- A bright strap over the right side of a toy robot's toe, purely for looks. Both feet use it: 100,000 a year.
- Datum, mm: x from the foot's middle plane, here to the right; y back from the knee axis; z above the floor.
- The ABS foot's side is set by four (x, y) points at each height. The first three are the control points of a parabola, which rounds the toe inside the second; from the third to the fourth it runs straight. At z 17: (0, −73), (15, −72), (24.5, −54), (34.5, −19). At z 33: (0, −71.5), (13, −70.5), (21.5, −52), (30, −19).
- Its top stands at z 33, 39.5 and 46.5 on the middle plane, and curves down to about 27, 35 and 42.5 where x is 23.5, for y −65, −45 and −25.
- Two blind holes along x, 2.5 diameter: at (y −47, z 23) down to x 19, and at (−33, 21.5) down to x 23.5.
- It gets kicked and scraped.

The strap follows the foot's surface at 0.08 mm, room for a film of glue, and is 1.2 mm thick, so it stands little proud when scraped. It slants from the side of the foot up over the toe and ends at the middle plane, where it meets its counterpart from the other side.

Two pegs, 2.45 mm across and about 5.5 mm long, place it in the foot's holes while the glue sets. They stop 0.5 mm short of the bottoms, so the strap seats on its face and not on its pegs.

It is moulded in ABS, which glues well to the foot, and sprayed silver before assembly. As a separate piece it needs no masking of the foot. Pegs and edges all draw along x.

The part in build123d (millimetres):

```python
"""Toe band right. Here x points to the foot's left, so the band lies at negative x."""

import math
from functools import cache
from build123d import *

draft, pin_draft, end_draft = 1, 0.6, 2


def spot(axis, at, height):
    a, b = at[:2]
    return Vector({"x": (height, a, b), "y": (a, height, b), "z": (a, b, height)}[axis])


def lean(length, degrees=draft):
    return abs(length) * math.tan(math.radians(degrees))


def polar(radius, degrees, centre=(0, 0)):
    return centre[0] + radius * math.cos(math.radians(degrees)), centre[1] + radius * math.sin(math.radians(degrees))


def inset(corners, by):
    """The outline with each side moved inward."""
    pts = [Vector(*p[:2]) for p in corners]
    turn = math.copysign(1, sum(p.cross(q).Z for p, q in zip(pts, pts[1:] + pts[:1])))
    out = []
    for k, p in enumerate(pts):
        m, n = (Vector(0, 0, turn).cross(d).normalized() for d in (p - pts[k - 1], pts[(k + 1) % len(pts)] - p))
        q, r = p + (m + n) * (by / (1 + m.dot(n))), (*corners[k], 0)[2]
        out.append((q.X, q.Y, r and max(r - by * math.copysign(1, turn * m.cross(n).Z), 0.6)))
    return out


def outline(corners):
    """A closed wire through corners (a, b) or (a, b, radius)."""
    pts, bends = [Vector(*p[:2]) for p in corners], []
    for k, p in enumerate(pts):
        r, u, v = (*corners[k], 0)[2], (pts[k - 1] - p).normalized(), (pts[(k + 1) % len(pts)] - p).normalized()
        half = math.radians(u.get_angle(v)) / 2
        bends.append([p + u * (r / math.tan(half)), p + (u + v).normalized() * (r / math.sin(half) - r), p + v * (r / math.tan(half))] if r else [p])
    edges = []
    for bend, after in zip(bends, bends[1:] + bends[:1]):
        if len(bend) == 3:
            edges.append(Edge.make_three_point_arc(*bend))
        if (after[0] - bend[-1]).length > 1e-6:
            edges.append(Edge.make_line(bend[-1], after[0]))
    return Wire(edges)


def slab(axis, corners, root, tip, taper=draft):
    """An outline at height root, extruded to tip and narrowing on the way."""
    plane = Plane(spot(axis, (0, 0), root), spot(axis, (1, 0), 0), spot(axis, (0, 0), tip - root))
    flip = round(plane.y_dir.dot(spot(axis, (0, 1), 0)))
    corners = [(p[0], flip * p[1], *p[2:]) for p in corners]
    if sum(p[0] * q[1] - p[1] * q[0] for p, q in zip(corners, corners[1:] + corners[:1])) < 0:
        corners.reverse()
    face, way = Face(outline(corners)), Vector(0, 0, abs(tip - root))
    return plane.location * (Solid.extrude_taper(face, way, taper) if taper else Solid.extrude(face, way))


def turned(axis, at, profile):
    """A profile of (radius, height) revolved; one that doesn't start on the axis is a ring."""
    points = [spot(axis, polar(r, 37, at), h) for r, h in profile]
    return Solid.revolve(Face(Wire.make_polygon(points)), 360, Axis(spot(axis, at, 0), spot(axis, (0, 0), 1)))


def peg(axis, at, d, root, tip, taper=pin_draft):
    """A boss, pin or hole of diameter d at its tip, wider toward its root."""
    return turned(axis, at, [(0, root), (d / 2 + lean(tip - root, taper), root), (d / 2, tip), (0, tip)])


def even(rows, count):
    """Rows of numbers at even steps of the first, on curves that pass through the given ones and never overshoot."""
    steps = [b[0] - a[0] for a, b in zip(rows, rows[1:])]
    rates = [[(v - u) / h for u, v in zip(a, b)] for a, b, h in zip(rows, rows[1:], steps)]
    slopes = [rates[0], *([2 * p * q / (p + q) if p * q > 0 else 0 for p, q in zip(a, b)] for a, b in zip(rates, rates[1:])), rates[-1]]
    out = []
    for i in range(count):
        s, k = i * sum(steps) / (count - 1), 0
        while k < len(steps) - 1 and s > steps[k]:
            s, k = s - steps[k], k + 1
        t, h = s / steps[k], steps[k]
        out.append([(1 + 2 * t) * (1 - t) ** 2 * a + t * (1 - t) ** 2 * h * p + t * t * (3 - 2 * t) * b + t * t * (t - 1) * h * q for a, b, p, q in zip(rows[k], rows[k + 1], slopes[k], slopes[k + 1])])
    return out


def lofted(sections, axes, side, creases, ruled):
    """Lofts sections (station, tilt, points). The points (across, up from the seam) guide a curve that has corners at "creases".
    axes names the directions across, up and along; tilt slopes a section for draft."""
    wires = []
    for station, tilt, points in sections:
        pts = [Vector([dict(zip(axes, (u, side * v, station + v * math.tan(math.radians(tilt)))))[a] for a in "xyz"]) for u, v in points]
        cuts, edges = [0, *creases, len(pts) - 1], []
        for run in (pts[a:b + 1] for a, b in zip(cuts, cuts[1:])):
            edges.append(Edge.make_line(*run) if len(run) == 2 else Edge.make_bspline(run, [0, 0, *range(len(run) - 1), len(run) - 2, len(run) - 2], 2))
        wires.append(Wire([*edges, Edge.make_line(pts[-1], pts[0])]))
    return Solid.make_loft(wires, ruled)


def hull(rows, t, axes, side, creases=(), smooth=0, tilt=(end_draft, end_draft), ends=(1, 1)):
    """Half a body through rows (station, points), set in by the thickness t all round. smooth: the number of sections of a flowing loft; ends: how many t each end is set in."""
    flat = [[w, *(c for p in points for c in p)] for w, points in rows]
    flat = even(flat, smooth) if smooth else flat
    for k, near, way in ((0, 1, ends[0]), (-1, -2, -ends[1])):
        flat[k] = [a + (b - a) * way * t / (flat[near][0] - flat[k][0]) for a, b in zip(flat[k], flat[near])]
    rows = [(r[0], [Vector(u, v) for u, v in zip(r[1::2], r[2::2])]) for r in flat]
    sections = []
    for k, (w, pts) in enumerate(rows):
        turn, sides = math.copysign(1, pts[0].X - pts[-1].X), []
        for j in range(len(pts) - 1):
            n = Vector(0, 0, turn).cross(pts[j + 1] - pts[j]).normalized()
            slopes = [n.dot(q[j] + q[j + 1] - pts[j] - pts[j + 1]) / (2 * (x - w)) for x, q in rows[max(k - 1, 0):k + 2] if x != w]
            sides.append((n, t * sum(math.hypot(1, s) for s in slopes) / len(slopes)))
        seam, points = (Vector(0, 1), -abs(t) / 2), []
        for p, (m, a), (n, b) in zip(pts, [seam, *sides], [*sides, seam]):
            cross = m.cross(n).Z
            q = p + (Vector(a * n.Y - b * m.Y, b * m.X - a * n.X) / cross if abs(cross) > 0.5 else (m * a + n * b) / (1 + m.dot(n)))
            points.append((q.X, q.Y))
        sections.append((w, tilt[0] * (k == 0) - tilt[1] * (k == len(rows) - 1), points))
    return lofted(sections, axes, side, creases, not smooth)


foot_bottom, crease_z = 4, 17
foot_rows = [(foot_bottom, [(-55, 0), (-54.5, 13), (-48, 23), (-20, 33), (40, 35), (61, 21), (63, 0)]), (crease_z, [(-73, 0), (-72, 15), (-54, 24.5), (-19, 34.5), (41, 35.8), (63, 21), (65, 0)]),
             (33, [(-71.5, 0), (-70.5, 13), (-52, 21.5), (-19, 30), (41, 33), (62, 20), (64, 0)]), (75, [(-69, 0), (-68, 8), (-50, 13), (-19, 22), (38, 24.5), (58, 14), (60, 0)])]
instep_rows = [(-78, 27, 14), (-65, 33, 22), (-45, 39.5, 31), (-25, 46.5, 39), (0, 48, 42)]  # y, height at the seam and at the side
heel_outline = [(-8, -4), (-8, 42), (10, 50), (23, 68), (34, 67), (70, 28), (70, -4)]
toe_band_outline, toe_band_thickness = [(-19, 17.5), (-37, 33), (-47, 44), (-70, 37), (-53.5, 17.5)], 1.2
toe_band_pegs, toe_peg_d = [(-47, 23, 19), (-33, 21.5, 23.5)], 2.5


@cache
def foot_form(t, side):
    with BuildPart() as top:
        add(hull([(y, [(z, 0), (z - 0.6, 14), (e, 33), (e - 10, 42), (-5, 42), (-5, 0)]) for y, z, e in instep_rows], t, "zxy", side, (3, 4), smooth=9))
        add(heel_form(t, side))
    with BuildPart() as form:
        add(hull(foot_rows, t, "yxz", side, (2, 3, 4, 5)))
        add(top.part, mode=Mode.INTERSECT)
    return form.part


def heel_form(t, side):
    return slab("x", inset(heel_outline, t), -side * abs(t) / 2, side * 41, 4)


def make_toe_band_left():
    """The half on a foot's left side; both feet take both halves."""
    with BuildPart() as part:
        add(foot_form(-toe_band_thickness - 0.08, 1))
        add(slab("x", toe_band_outline, 0, 40, pin_draft), mode=Mode.INTERSECT)
        add(foot_form(-0.08, 1), mode=Mode.SUBTRACT)
        add([peg("x", p, toe_peg_d - 0.05, 40, p[2] + 0.5) & foot_form(-toe_band_thickness / 2, 1) for p in toe_band_pegs])
    return part.part


make = make_toe_band_left

with BuildPart() as part:
    add(make().mirror(Plane.YZ))

result = part.part
```
